- Carries a cabinet's crown moulding from the front along the right side to the back.
- Seat: a line 118.4 mm long from front corner to the back of the case, running back at 32° from straight back. The case hangs 6 mm clear of the wall. From 9 mm behind the front the seat is the edge of a 12 mm top board. Ahead of the board stands a 9 mm plywood pediment; its end stays 0.3 short of the line, and its shoulder, level with the board's upper face, also lies under the moulding. The moulding's foot is 3 below the board's underside.
- The front crown meets it at the corner; the run turns through 58° there.
- Front profile, 26 high, from the top down: fascia 8 high standing 16 out, ovolo of 6, bead of 2, cove of 2.5. It also reaches 9 inward, over the pediment.
- The front crown is an arch. Its foot, a hollow of 53 radius at the top edge, levels out only 7 mm outside the corner, so it still climbs in the joint.
- The rear end lies flush with the wall side of the case.
- Carries only itself, but is grasped when the cabinet is lifted. 5,000 a year.

The joint at the front decides the section. The turn of 58° asks for a 29° mitre on each piece. Because the arch is still climbing there, a level profile would leave a step, up to 1.4 mm at the inner edge of the top. I therefore rake the section: each point is lifted by what the arch has climbed at that point of the mitre.

It remains a straight moulding, so it can be run in lengths of maple and sawn, with the 29° mitre in front and a 32° cut flush with the back of the case.

Behind the profile a rebate fits the top board. A lip 11.5 to 12.4 mm thick lies 9 mm over the board's upper face, and the part below bears on its edge. That gives glue on two faces, which matters when someone lifts the cabinet by its crown.

CAD program (CadQuery, mm):

```python
"""Right return. hand 1: right, running toward +x; hand -1: left."""

from math import acos, cos, degrees, radians, sin, sqrt, tan
import cadquery as cq

CANT = 32
COS = cos(radians(CANT))
TAN = tan(radians(CANT))
MITRE = (90 - CANT) / 2
CASE_H, SIDE_W = 336, 110
PAD_T = 2
BASE_T = 12
TOP_T = 12
FLOOR = PAD_T + BASE_T
CEILING = FLOOR + CASE_H
FRAME_T = 12
DOOR_W, DOOR_H, DOOR_GAP, SHUT_GAP = 200, 330, 1.5, 1.5
CROWN_Z = FLOOR + DOOR_H + 2 * DOOR_GAP
BEVEL = FRAME_T * TAN
SIDE_Y = FRAME_T + SHUT_GAP
BACK_Y = SIDE_Y + (SIDE_W - BEVEL) * COS
CROWN_H, CROWN_OUT, CROWN_IN = 26, 16, 9
FASCIA, FASCIA_STEP, CROWN_OVOLO, OVOLO_DROP, BEAD, BEAD_DROP, COVE = 8, 1, 6, 16.5, 2, 20.5, 2.5
CROWN_REBATE = CEILING + TOP_T - CROWN_Z
ARCH_RISE, ARCH_R, HOLLOW_R = 57, 76, 53
ARCH_ANGLE = degrees(acos(1 - ARCH_RISE / (ARCH_R + HOLLOW_R)))
ARCH_HALF = (ARCH_R + HOLLOW_R) * sin(radians(ARCH_ANGLE))
OVOLO_OUT = CROWN_OUT - FASCIA_STEP
BEAD_OUT = OVOLO_OUT - CROWN_OVOLO
COVE_OUT = BEAD_OUT - BEAD - COVE


def crown_section():
    """Across the crown, in (up, out): fascia, ovolo, bead and cove. The arch still climbs a little in its mitres; the returns are raked to meet it flush."""
    run_out = (ARCH_HALF - DOOR_W / 2) / tan(radians(MITRE))

    def at(drop, out):
        radius, climbed = HOLLOW_R + drop, max(run_out - out, 0) * tan(radians(MITRE))
        return CROWN_H - drop + radius - sqrt(radius**2 - climbed**2), out

    return (
        cq.Workplane("YZ")
        .moveTo(*at(CROWN_H, COVE_OUT - BEAD))
        .lineTo(*at(CROWN_H, 0))
        .lineTo(CROWN_REBATE, 0)
        .lineTo(CROWN_REBATE, -CROWN_IN)
        .lineTo(*at(0, -CROWN_IN))
        .threePointArc(at(0, 0), at(0, run_out))
        .lineTo(*at(0, CROWN_OUT))
        .lineTo(*at(FASCIA, CROWN_OUT))
        .lineTo(*at(FASCIA, OVOLO_OUT))
        .lineTo(*at(OVOLO_DROP - CROWN_OVOLO, OVOLO_OUT))
        .radiusArc(at(OVOLO_DROP, BEAD_OUT), -CROWN_OVOLO)
        .lineTo(*at(BEAD_DROP - BEAD, BEAD_OUT))
        .radiusArc(at(BEAD_DROP, BEAD_OUT - BEAD), -BEAD)
        .radiusArc(at(BEAD_DROP + COVE, COVE_OUT), COVE)
        .lineTo(*at(CROWN_H - BEAD, COVE_OUT))
        .radiusArc(at(CROWN_H, COVE_OUT - BEAD), -BEAD)
        .close()
    )


RETURN_L = BACK_Y / COS
hand = 1

# Plan of the return between its front mitre and its canted back end
reach = 2 * CROWN_OUT
ends = (
    cq.Workplane("XZ")
    .polyline(
        [
            (hand * reach * tan(radians(MITRE)), -reach),
            (hand * (RETURN_L - reach * TAN), -reach),
            (hand * (RETURN_L + reach * TAN), reach),
            (-hand * reach * tan(radians(MITRE)), reach),
        ]
    )
    .close()
    .extrude(2 * CROWN_H, both=True)
)

result = crown_section().extrude(2 * RETURN_L, both=True).intersect(ends)
```
